On top of a robot's slewing ring turns the body that holds both arm drives, and 300 of them are built a year. Taking the waist axis and the base's foot plane as datum, the ring's face lies at 471 mm (566 mm recess, 16 M12 on 590 mm) with a seal lip of 650 mm just above; the shoulder axis lies 460 mm forward and 1,140 mm up, where two gearboxes with 340 mm bodies enter from outside, their flange faces 312 mm to the left and 267 mm to the right, each with 32 M10 on 368 mm. Between them an arm and crank swing from 243 mm left to 230 mm right, cables rise through the centre, a 40 mm spring pin sits 255 mm above the shoulder axis on the right, and a stop lever's 24 mm pin stands 210 mm behind the waist, between two stop blocks of 40 × 100 mm, 87 mm high, which splay 35 degrees toward the rear, with their centres 141 mm to each side and 228 mm behind the waist, on two M12 each; a cable guide stands on two M8, 36 and 64 mm to the right and 40 mm behind the waist; each gearbox peaks at 17.5 kN m, both together tip the ring with 46 kN m, the spring pulls 11.8 kN, and the stop takes 100 kN.

Two gearboxes face each other across a swinging arm, so the body becomes a drum with two upright cheeks. The cheeks' inner faces stand 250 mm left and 235 mm right of the centre, which leaves 7 and 5 mm beside the moving parts.

It is one ductile iron casting, made in sand round a foam pattern. A welded cheek would need many ribs fitted by hand. Here pockets open toward the inside leave an outer skin of about 20 mm and ribs of 16 to 18 mm. A barrel of 210 mm radius round each gearbox takes its torque: 17.5 kN m on a 184 mm radius is 3.0 kN a screw, which friction carries.

The drum has a 544 mm bore for the cables. When both gearboxes peak, the 46 kN m of tipping puts 4 × 46,000 / (16 × 0.59) = 19.5 kN on a ring screw. Cast wings at the rear back the stop, so the blow doesn't rest on screws alone. Both gearbox bores and the ring seat are milled, and the 650 mm seal track is ground.

The model, in CadQuery:

```python
"""Turret."""

import cadquery as cq
from math import cos, radians, sin, tan

SHOULDER_OUT, SHOULDER_UP = 460, 1140
STOCK = 3  # on cast faces that are machined
LEAD = 0.8  # lead-in of milled seats
PLAY = 0.15  # comes off the largest pilots
DATUM_D = 8  # reamed holes that take the gauge by which an axis is zeroed
PITCH = {3: 0.5, 4: 0.7, 5: 0.8, 6: 1, 8: 1.25, 10: 1.5, 12: 1.75, 16: 2, 20: 2.5, 24: 3}
TAP_DRILL = {3: 2.5, 4: 3.3, 5: 4.2, 6: 5, 8: 6.8, 10: 8.5, 12: 10.2, 16: 14, 20: 17.5, 24: 21}
CAST_WALL = 18
SLEW_Z = 415
SLEW_H = 44
SLEW_STEP = 12
TRACK_D = 650
TRACK_H = 13
DRUM_R, DRUM_BORE_R, DRUM_TOP, SKIRT_TOP = 328, 272, 558, 655
DRUM_Z = SLEW_Z + SLEW_H + SLEW_STEP
DRUM_PILOT = 566
BARREL_R = 210
CHEEK_IN = (-250, 235)
LUG_Y, LUG_R, LUG_HOLE = 85, 52, 42
BALANCER_UP = 255
ANCHOR_LUG_X = 290
GAUGE_R, GAUGE_ANGLE = 238, 14  # the calibration ear, from the shoulder axis
STOP_Y, STOP_SWING, STOP_BOSS_H, STOP_BLOCK_H, SKIRT_Y = -210, 35, 25, 87, -150
LEVER_W = 50
BUFFER_W = 60
RAIL_L = 360
RAIL_T = 15
GUIDE_X, GUIDE_T, GUIDE_FOOT, BAR_Y = 10, 4, 70, -40
ARM_LEFT = -180
CRANK_RIGHT = 135
WAYS = {  # outward direction and x of a face
    "down": ((0, 0, -1), (1, 0, 0)),
    "left": ((-1, 0, 0), (0, -1, 0)),
    "right": ((1, 0, 0), (0, 1, 0)),
    "rear": ((0, -1, 0), (1, 0, 0)),
}
HERE = cq.Location()
OVER = cq.Location((0, 0, 0), (1, 0, 0), 180)


def facing(way, x=0, y=0, z=0):
    """A place on a face; its z points out of the metal."""
    normal, across = WAYS[way]
    return cq.Location(cq.Plane((x, y, z), across, normal))


def pos(x, y, z=0):
    return cq.Location((x, y, z))


def out(z):
    return pos(0, 0, z)


def spin(angle):
    return cq.Location((0, 0, 0), (0, 0, 1), angle)


def spot(at):
    """The x and y of a place."""
    return tuple(at.toTuple()[0][:2])


def polar(radius, angle):
    return radius * cos(radians(angle)), radius * sin(radians(angle))


def circle(d, count, start=0):
    return [polar(d / 2, start + 360 * k / count) for k in range(count)]


def oblong(x0, x1, y0, y1, r=0):
    return [(x0, y0, r), (x1, y0, r), (x1, y1, r), (x0, y1, r)]


def centred(w, h, r=0, x=0, y=0):
    return oblong(x - w / 2, x + w / 2, y - h / 2, y + h / 2, r)


def sketch(plane, corners):
    """A closed outline through corners (x, y), or (x, y, radius) where they are rounded."""
    points, ends = [cq.Vector(c[0], c[1], 0) for c in corners], []
    for before, p, after, corner in zip(points[-1:] + points, points, points[1:] + points[:1], corners):
        a, b, r = (before - p).normalized(), (after - p).normalized(), sum(corner[2:])
        half = a.getAngle(b) / 2
        ends.append((p + a * (r / tan(half)), p + (a + b).normalized() * (r / sin(half) - r), p + b * (r / tan(half))) if r else (p,))
    path = cq.Workplane(plane).moveTo(ends[0][-1].x, ends[0][-1].y)
    for end in ends[1:] + ends[:1]:
        path = path.lineTo(end[0].x, end[0].y)
        if len(end) > 1:
            path = path.threePointArc((end[1].x, end[1].y), (end[2].x, end[2].y))
    return path.close()


def slab(at, corners, z0, z1):
    """Extrudes a sketch along the z of a place."""
    return sketch("XY", corners).extrude(z1 - z0).val().moved(at * out(z0))


def rod(at, d, z0, z1):
    return cq.Workplane("XY").circle(d / 2).extrude(z1 - z0).val().moved(at * out(z0))


def spun(at, corners):
    """Revolves a sketch of (radius, z) about the z of a place."""
    return sketch("XZ", corners).revolve(360, (0, 0, 0), (0, 1, 0)).val().moved(at)


def drill(at, d, depth, tap=0, thread=0):
    """A drilled hole, with its thread's size and length if it is tapped."""
    mouth = [(tap / 2, 0), (tap / 2, -thread), (d / 2, -thread)] if tap else [(d / 2, 0)]
    return spun(at, [(0, 0), *mouth, (d / 2, -depth), (0, -depth - d / 2 / tan(radians(59)))])


def seat(at, d, depth=0, core=0, lead=0, island=False, above=STOCK + 0.5):
    """A milled round: a face (no depth), a bore or, with island, the floor round a spigot. core is the cast hole or the spigot."""
    r, c = d / 2, core / 2
    if island:
        return spun(at, [(c, -depth), (r, -depth), (r, 0), (c - lead, 0), (c, -lead)])
    mouth = [(r, -lead), (r + lead, 0)] if lead else [(r, above)]
    inner = 0 if depth else max(c - STOCK, 0)
    return spun(at, [(inner, -depth), (r, -depth), *mouth, (inner, above)])


def spigot(at, face_d, d, height, core):
    """A face with a pilot that stands on it."""
    return [seat(at * out(height), d + 4 * STOCK, 0, core), seat(at * out(height), face_d, height, d, LEAD, True, 0)]


def tapped(at, size, thread):
    return drill(at, TAP_DRILL[size], thread + round(3 * PITCH[size]), size, thread)


def nipple_hole(at, depth):
    """M10 x 1, for a grease nipple to DIN 71412."""
    return drill(at, 9, depth, 10, 8)


def datum(at, depth=12):
    return drill(at, DATUM_D, depth)


def clamping(at, spots, depth, d=10, sink=18):
    """Holes by which a casting is screwed to the machine's table; the heads lie below the face."""
    return [drill(at * pos(x, y), *size) for x, y in spots for size in ((d, depth), (min(2 * d, sink), 6))]


def threads(at, spots, size, length, grip):
    """Tapped holes for a pattern of screws. at is the tapped face; the heads bear grip above it."""
    return [tapped(at * pos(x, y), size, length - grip + round(2 * PITCH[size])) for x, y in spots]


RECESS = 5
MAIN_FLANGE_D, MAIN_BODY_D, MAIN_CARRIER_L = 396, 340, 132  # cycloidal reducer 7000 Nm
# patterns of screws: spots, size, length, grip
COVER_BOLTS = (circle(368, 32), 10, 45, 26)
TURRET_BOLTS = (circle(590, 16, 11.25), 12, 50, 30)
SIDE = facing("right")  # sketches on it are (y, z), and run along x
END = facing("rear")  # sketches on it are (x, z), and run along -y
TIE_BOLTS = ([(0, 0)], 5, 12, 3)
LEFT_DRIVE = facing("left", ARM_LEFT - MAIN_CARRIER_L, SHOULDER_OUT, SHOULDER_UP)
RIGHT_DRIVE = facing("right", CRANK_RIGHT + MAIN_CARRIER_L, SHOULDER_OUT, SHOULDER_UP)
ANCHOR_LUG = facing("right", ANCHOR_LUG_X, SHOULDER_OUT, SHOULDER_UP + BALANCER_UP)
STOP_PIVOT = pos(0, STOP_Y)
STOP_BOSS = STOP_PIVOT * out(DRUM_TOP + STOP_BOSS_H)
STOP_BLOCK_W = 40
STOP_BLOCK_L = 100
STOP_BLOCK_OUT = 95
STOP_PIN_END = 24
STOP_PIN_IN = 40
STOPS_AT = [STOP_PIVOT * spin(s * STOP_SWING) * pos(s * (LEVER_W / 2 + BUFFER_W + STOP_BLOCK_W / 2), -STOP_BLOCK_OUT) for s in (-1, 1)]
RAIL_BOLTS = ([spot(at * pos(0, y)) for at in STOPS_AT for y in (36, 10)], 12, 120, STOP_BLOCK_H + RAIL_T)
GUIDE_AT = pos(GUIDE_X + GUIDE_FOOT, 0, DRUM_TOP) * spin(180)
GUIDE_BOLTS = ([(16, -BAR_Y), (44, -BAR_Y)], 8, 20, GUIDE_T)
CHEEK_TIES = [facing("left", -314, 385, 830) * spin(147), facing("right", 314, 385, 830) * spin(33)]
LIFTING_PADS = {148: 24, 32: 24, 204: 16, -24: 16}  # angle: how far each stands off the drum
BARREL_JIG = [hole for at, s in ((LEFT_DRIVE, -1), (RIGHT_DRIVE, 1)) for hole in clamping(at, circle(372, 8, s * 39.4), 118, 11, 22)]
DRUM_PORTS = [polar(302, a) for a in (67.5, 90, 112.5, 247.5, 270, 292.5)]  # plugged once the casting is machined
DRUM_JIG = [drill(pos(x, y, DRUM_TOP), TAP_DRILL[12], DRUM_TOP - DRUM_Z + STOCK, 12, 16) for x, y in DRUM_PORTS]
DRUM_JIG += [drill(pos(x, y, DRUM_Z) * OVER, 22, 6) for x, y in DRUM_PORTS]
DRUM_JIG += [drill(pos(s * x, BAR_Y, DRUM_TOP), 9, 30) for s in (-1, 1) for x in (100, 130, 160, 190)]
NIPPLE_Z, NIPPLE_IN = 542, 16
DRUM_NIPPLES = []  # they grease the slewing ring's teeth
for a in (141, 208):
    DRUM_NIPPLES.append(nipple_hole(spin(a) * facing("right", DRUM_R, 0, NIPPLE_Z), NIPPLE_IN + 2))
    DRUM_NIPPLES.append(drill(pos(*polar(DRUM_R - NIPPLE_IN, a), DRUM_Z) * OVER, 8, NIPPLE_Z - DRUM_Z))
GAUGE_EAR = LEFT_DRIVE * spin(-GAUGE_ANGLE) * pos(0, GAUGE_R, -44)
TURRET_DATUMS = [datum(facing("rear", s * 22, -DRUM_R - 4, 540)) for s in (-1, 1)] + [drill(GAUGE_EAR, 22, 24), drill(STOP_BOSS, STOP_PIN_END, STOP_PIN_IN + 2)]
TURRET_SEATS = {
    "drum": spigot(facing("down", z=DRUM_Z), 2 * DRUM_R + 4, DRUM_PILOT - PLAY, RECESS, 2 * DRUM_BORE_R),
    "track": [seat(facing("down", z=DRUM_Z), 2 * DRUM_R + 4, TRACK_H, TRACK_D, 1.5, True, 0)],
    "left": [seat(LEFT_DRIVE, MAIN_FLANGE_D + 4, 0, 334), seat(LEFT_DRIVE, MAIN_BODY_D, 42, 334, LEAD, above=0)],
    "right": [
        seat(RIGHT_DRIVE, MAIN_FLANGE_D + 4, 0, 334),
        seat(RIGHT_DRIVE, MAIN_BODY_D, 42, 334, LEAD, above=0),
        seat(ANCHOR_LUG, 70),
        seat(ANCHOR_LUG, 40, 56, 0, LEAD, above=0),
    ],
}
TURRET_HOLES = (
    threads(facing("down", z=DRUM_Z), *TURRET_BOLTS)
    + [hole for at in (LEFT_DRIVE, RIGHT_DRIVE) for hole in threads(at, *COVER_BOLTS)]
    + BARREL_JIG
    + DRUM_JIG
    + DRUM_NIPPLES
    + threads(out(DRUM_TOP), *RAIL_BOLTS)
    + threads(GUIDE_AT, *GUIDE_BOLTS)
    + [hole for at in CHEEK_TIES for hole in threads(at, *TIE_BOLTS)]
    + [tapped(spin(a) * facing("right", DRUM_R + h, 0, 585), 16, 20) for a, h in LIFTING_PADS.items()]  # for the lifting brackets
)


def turret_skin(inset):
    """The turret's outer body: round on the drum, drawn out forward toward the shoulder."""
    r = DRUM_R - 3 - inset
    tilted = pos(0, -95, DRUM_TOP) * cq.Location((0, 0, 0), (1, 0, 0), -50)
    return (
        cq.Workplane(obj=slab(HERE, [(-r, -r, r - 1), (r, -r, r - 1), (r, 900), (-r, 900)], DRUM_TOP - 10, 1400))
        .intersect(slab(tilted, [(-r, -1200), (r, -1200), (r, r, r - 1), (-r, r, r - 1)], -600, 1600))
        .cut(slab(END, [(r + 4, 600), (r + 40, 600), (r + 40, 1410), (r - 62, 1410)], -910, DRUM_R))  # the right cheek leans in, under the balancer
        .val()
    )


def cheek(side):
    """One ribbed cheek; only the left has the lifting eye."""
    front = [(640, 1060), (632, 960, 90), (215, 668, 90), (205, DRUM_TOP - 5)]
    foot = [(-235, DRUM_TOP - 5), (-235, SKIRT_TOP), (-165, SKIRT_TOP, 40)]
    if side < 0:
        rear = [(85, 850, 190), (92, 1050, 90), (LUG_Y - 40, SHOULDER_UP - 28), (LUG_Y + 40, SHOULDER_UP + 30), (185, SHOULDER_UP - 2, 70), (300, 1200)]
    else:
        rear = [(105, 890, 300), (268, 1215)]
    pockets = [
        [(-128, 655, 5), (-10, 748, 8), (-10, 575, 8), (-128, 575, 8)],
        oblong(8, 122, 575, 728, 8),
        [(8, 744, 4), (122, 744, 8), (122, 828, 8), (85, 828, 8), (8, 760, 4)],
        [(138, 575, 8), (185, 575, 8), (200, 682, 20), (265, 728, 4), (138, 728, 8)],
        [(138, 744, 8), (288, 744, 8), (405, 828, 4), (138, 828, 8)],
        [(138, 844, 8), (428, 844, 8), (510, 905, 4), (300, 925, 8), (152, 925, 8)],
        [(165, 941, 8), (335, 941, 6), (232, 1075, 6)],
    ]
    x0, x1 = sorted((CHEEK_IN[side > 0], side * 340))
    part = cq.Workplane(obj=slab(SIDE, front + foot + rear, x0, x1))
    if side < 0:
        part = part.union(rod(SIDE * pos(LUG_Y, SHOULDER_UP), 2 * LUG_R, x0, x1))
    part = part.intersect(turret_skin(0))

    def outer(e):
        middle = e.positionAt(0.5)
        if abs(middle.x - CHEEK_IN[side > 0]) <= 1 or abs(e.tangentAt(0.5).x) >= 0.99:
            return False
        return side < 0 or middle.z > SKIRT_TOP + middle.y

    rim = part.faces().filter(lambda f: abs(f.normalAt().x) < 0.001 and f.Center().z > SKIRT_TOP - 1)
    part = rim.edges().filter(outer).fillet(8)
    if side < 0:
        part = part.cut(rod(SIDE * pos(LUG_Y, SHOULDER_UP), LUG_HOLE, x0, x1))
        part = part.cut(slab(SIDE, [(112, 960, 8), (150, 960, 8), (222, 1105, 8), (112, 1085, 8)], x1 - 48, x1))
    inside = turret_skin(CAST_WALL + 2)
    for pocket in pockets:
        part = part.cut(slab(SIDE, pocket, x0 - 1, x1 + 1).intersect(inside))
    return part.cut(slab(SIDE, [(140, 672, 6), (190, 672, 6), (235, 726, 4), (140, 726, 6)], x0, x1))  # way out for the motor's cables


def turret_skirt():
    wing = [spot(STOPS_AT[1] * pos(STOP_BLOCK_W / 2, y)) for y in (STOP_BLOCK_OUT, -STOP_BLOCK_L / 2)]  # it backs the stop block
    wing.append((wing[-1][0], -DRUM_R))
    skirt = (
        cq.Workplane(obj=rod(HERE, 2 * DRUM_R - 10, DRUM_TOP - 5, SKIRT_TOP - 1))
        .intersect(slab(HERE, oblong(-DRUM_R, DRUM_R, -DRUM_R, SKIRT_Y), DRUM_TOP - 5, SKIRT_TOP))
        .cut(slab(HERE, wing + [(-x, y) for x, y in wing[::-1]], DRUM_Z, SKIRT_TOP))
        .cut(slab(HERE, centred(RAIL_L + 16, 2 * DRUM_R), DRUM_TOP + STOP_BLOCK_H - 3, SKIRT_TOP))
    )
    for s in (-1, 1):
        skirt = skirt.cut(slab(HERE, [(s * 138, SKIRT_Y + 6), (s * 268, SKIRT_Y + 6), (s * 200, -232, 16)], DRUM_TOP + 2, SKIRT_TOP - 32))
    return skirt


def turret_casting():
    pilot, foot = DRUM_PILOT / 2 + STOCK, DRUM_Z - STOCK
    drum = [(DRUM_BORE_R, foot - RECESS), (pilot, foot - RECESS), (pilot, foot), (DRUM_R, foot), (DRUM_R, DRUM_TOP, 2), (DRUM_BORE_R, DRUM_TOP, 4)]
    part = (
        cq.Workplane(obj=spun(HERE, drum))
        .union(cheek(-1))
        .union(cheek(1))
        .union(turret_skirt())
        .union(slab(HERE, centred(570, 60, y=BAR_Y), DRUM_TOP - 30, DRUM_TOP))
        .union(slab(HERE, [(-240, SKIRT_Y), (-150, -250), (0, -292), (150, -250), (240, SKIRT_Y)], DRUM_TOP - 30, DRUM_TOP))  # carries the stop
        .union(spun(STOP_BOSS, [(0, 0), (30, 0), (38, -STOP_BOSS_H), (0, -STOP_BOSS_H)]))
    )
    for s in (-1, 1):
        part = part.union(slab(END, centred(36, 60, 3, s * 22, 524), DRUM_R - 10, DRUM_R + 4))  # zero marks
    for at in (LEFT_DRIVE, RIGHT_DRIVE):
        part = part.union(spun(at, [(0, -117), (BARREL_R, -117, 6), (BARREL_R, STOCK + 4, 4), (0, STOCK + 4)]))
    part = (
        part.union(slab(ANCHOR_LUG, [(-75, -70), (75, -70), (34, 42, 30), (-34, 42, 30)], -55, -24))
        .union(rod(ANCHOR_LUG, 66, -30, STOCK))
        .union(slab(LEFT_DRIVE * spin(-GAUGE_ANGLE), [(-52, 195), (52, 195), (0, 290, 24)], -66, -44))  # calibration ear
    )
    rim = MAIN_FLANGE_D / 2 + 3
    for at in (LEFT_DRIVE, RIGHT_DRIVE):
        part = part.cut(spun(at, [(0, -120), (173, -120), (173, -44), (167, -40), (167, STOCK), (rim, STOCK), (rim + 6, 60), (0, 60)]))
    part = part.union(slab(END, [(CHEEK_IN[0] - 5, 1072), (-170, 1072, 4), (-170, 1050, 4), (-195, 1040), (CHEEK_IN[0] - 5, 940)], -125, -70))  # the arm's back stop
    for a, h in LIFTING_PADS.items():
        part = part.union(slab(spin(a) * SIDE, oblong(-22, 22, DRUM_TOP + 2, 660, 8), DRUM_R - 22, DRUM_R + h))
    # a raised field with a rim, which carries an axis mark
    field = spin(178) * facing("right", DRUM_R + 4, 0, 626)
    part = part.union(slab(field, centred(110, 42, 7), -22, 0)).cut(slab(field, centred(100, 32, 3), -2, 0))
    part = part.cut(slab(spin(172) * facing("right", DRUM_R, 0, 582), centred(50, 34, 4), -40, 5))  # drains the cheek's lowest pocket
    for at in CHEEK_TIES:
        part = part.union(slab(at, oblong(-12, 34, -13, 13, 6), -20, 0))
    return part


part = turret_casting().val()
for group in (*TURRET_SEATS.values(), TURRET_HOLES + TURRET_DATUMS):
    part = part.cut(*group).clean()

result = cq.Workplane(obj=part)
```
